Inside a substation kiosk, a fitter climbs down to the cable trench through an opening in the 3 mm floor, 590 mm along the kiosk and 580 mm across. It needs a cover that one person can lift away.

Taking the middle of the opening as datum, two steel bearers run across under the floor at 335 mm to each side along the kiosk. Their flanges are 70 wide, and each has an M8 thread level with the middle of the opening; the floor has matching holes.

Across the kiosk there is room for 355 mm on one side, up to the switchgear, and 348 mm on the other, up to some screw heads.

A grip bent from 7.94 mm rod, its legs 200 mm apart across the kiosk, will be welded to the cover. Someone of 100 kg may step on the middle. The trench is damp; 120 a year.

The cover is a flat S235 plate, 760 x 660 x 3.04 mm, laser cut, with two flats of the same steel welded underneath. It overlaps the opening by 85 mm lengthwise, which takes it right across both bearers, and by 40 mm at the other edges. With the flats it weighs (0.76 x 0.66 x 0.00304 + 2 x 0.57 x 0.025 x 0.005) x 7850 = 13 kg, a load for one person.

On the plate alone, a step of 1 kN in the middle, over the 600 mm between the flanges, would give 1000 x 600 / 4 / 990 mm³ = 152 MPa beside the grip holes, if the whole width shared the load. That is below yield, but the plate would sag by up to 14 mm. Floor plates are commonly held to 1/200 of the span, here 3 mm, so a plain plate is too soft to step on.

That is why the two flats, 25 x 5 mm and 570 long, are welded on edge to its underside. They run lengthwise, 120 mm to each side of the middle, and hang inside the opening with 10 mm to spare at each end. Welded, the flats and the plate work as one section of 58 000 mm⁴. The sag along the cover is then 1000 x 600³ / (48 x 210 000 x 58 000) = 0.4 mm, and the stress at the flats' lower edges 1000 x 600 / 4 x 25 / 58 000 = 65 MPa. Between the flats the plate itself dips under the foot. Taken as a long plate resting on two lines 240 mm apart, with a bending stiffness of 540 000 N mm, it dips by 0.017 x 1000 x 240² / 540 000 = 1.8 mm. Together that makes 2.2 mm, within the 3 mm.

Two 9 mm holes pass the M8 screws into the bearers. The grip's legs enter 8.1 mm holes, which place them for welding. Zinc plating follows the welding, so the welds are protected too.

The model, in build123d:

```python
"""Manhole cover."""

from build123d import *

FRAME_T = 3.04
CLEAR = {4: 4.5, 5: 5.5, 6: 6.6, 8: 9, 10: 11, 12: 13.5, 16: 17.5}  # clearance hole for each thread
RMU_X = 800
RMU_BOLT_X = (60, 730)
RMU_CROSS_X = [RMU_X + x for x in RMU_BOLT_X]
MANHOLE_AT = (sum(RMU_CROSS_X) / 2, 545)
MANHOLE_COVER = (760, 660)
MANHOLE_FLAT, MANHOLE_FLAT_PITCH = (570, 5, 25), 240  # two flats welded on edge under the cover: length, thickness, depth
GRIP_SPAN = 200
GRIP_D = 7.938
X, Y, Z = Vector(1, 0, 0), Vector(0, 1, 0), Vector(0, 0, 1)
CUT = Mode.SUBTRACT
CENTRE = [(0, 0)]


def about(size, middle=0):
    """The two ends of a size that lies about a middle."""
    return middle - size / 2, middle + size / 2


def grid(firsts, seconds):
    return [(a, b) for a in firsts for b in seconds]


def circles(d, spots=CENTRE):
    with BuildSketch() as sketch:
        with Locations(*spots):
            Circle(d / 2)
    return sketch.sketch


def rectangles(w, h, spots=CENTRE, radius=0, angle=0):
    with BuildSketch() as sketch:
        with Locations(*spots):
            RectangleRounded(w, h, radius, rotation=angle) if radius else Rectangle(w, h, rotation=angle)
    return sketch.sketch


def pad(axis, span, section, mode=Mode.ADD):
    """Extrudes a sketch along an axis, from one end of the span to the other."""
    plane, way = {"X": (Plane.YZ.offset(span[0]), X), "Y": (Plane.XZ.offset(-span[0]), Y), "Z": (Plane.XY.offset(span[0]), Z)}[axis]
    extrude(plane.location * section, amount=span[1] - span[0], dir=way, mode=mode)


def pocket(axis, span, section):
    pad(axis, span, section, CUT)


def holes(axis, span, d, spots=CENTRE):
    if spots:
        pocket(axis, span, circles(d, spots))


with BuildPart() as part:
    pad("Z", (0, FRAME_T), rectangles(*MANHOLE_COVER, radius=10))
    pad("Z", (-MANHOLE_FLAT[2], 0), rectangles(*MANHOLE_FLAT[:2], grid([0], about(MANHOLE_FLAT_PITCH))))  # they hang inside the opening
    holes("Z", (0, FRAME_T), CLEAR[8], [(x - MANHOLE_AT[0], 0) for x in RMU_CROSS_X])
    holes("Z", (0, FRAME_T), GRIP_D + 0.15, grid([0], about(GRIP_SPAN)))

result = part.part
```
